A guard keeps fingers away from a moving stop on top of an air cylinder. Its front and two sides exist as one folded shell; you design what closes the top and back. z = 0 is the ledge on which the guard stands, with x and y from the rod's axis.

The shell is 78.2 mm square outside and 91 mm high, with sides 1.5 mm thick and front corners rounded to 2.5 mm. It is open at the back and top, and its sides end flush with the back. Inside, the rod's end rises to z = 89. A boss, 9 mm high, has its back flat at y = 37.4 and should locate the guard. The guard may rise to z = 140. Only hands and knocks load it. The two pieces become one, with flush outer faces, and are coated. 300 a year.

One sheet can close both open sides with a single fold. I laser cut it from 1.5 mm DC01, fold it along the back edge with a 1 mm inner radius, and weld it to the shell before powder coating.

The top lies on the shell at z = 91, which clears the rod's end by 2 mm. Up to the fold it has the shell's full 78.2 mm width, and it has the same 2.5 mm front corners, so the edges can be dressed flush after welding.

The back hangs down to the ledge. It is 74.6 mm wide and stands between the shell's sides with a 0.3 mm seam at each: enough to drop in, and narrow enough to weld. Its inner face is at y = 37.6, so the boss locates it with 0.2 mm of play.

The part in build123d (millimetres):

```python
"""Cover lid. The top lies on the shell; the back, folded down from it, stands between the shell's sides."""

from build123d import *

cover_w, cover_h, cover_t = 78.2, 92.5, 1.5
cover_bend_r, cover_seam = 1, 0.3
cover_fold, cover_shell_h, cover_back_w = cover_bend_r + cover_t, cover_h - cover_t, cover_w - 2 * (cover_t + cover_seam)

half = cover_w / 2
with BuildPart() as lid:
    with BuildSketch(Plane.XY.offset(cover_shell_h)) as top:
        with Locations((0, -cover_fold / 2)):
            Rectangle(cover_w, cover_w - cover_fold)
        fillet(top.vertices().group_by(Axis.Y)[0], cover_fold)
    extrude(amount=cover_t)
    with BuildSketch(Plane.YZ):
        with Locations((half - cover_fold, cover_h - cover_fold)):
            Circle(cover_fold)
            Circle(cover_bend_r, mode=Mode.SUBTRACT)
            Rectangle(cover_fold, cover_fold, align=Align.MIN, mode=Mode.INTERSECT)
        with Locations((half - cover_t, 0)):
            Rectangle(cover_t, cover_h - cover_fold, align=Align.MIN)
    extrude(amount=cover_back_w / 2, both=True)

result = lid.part
```
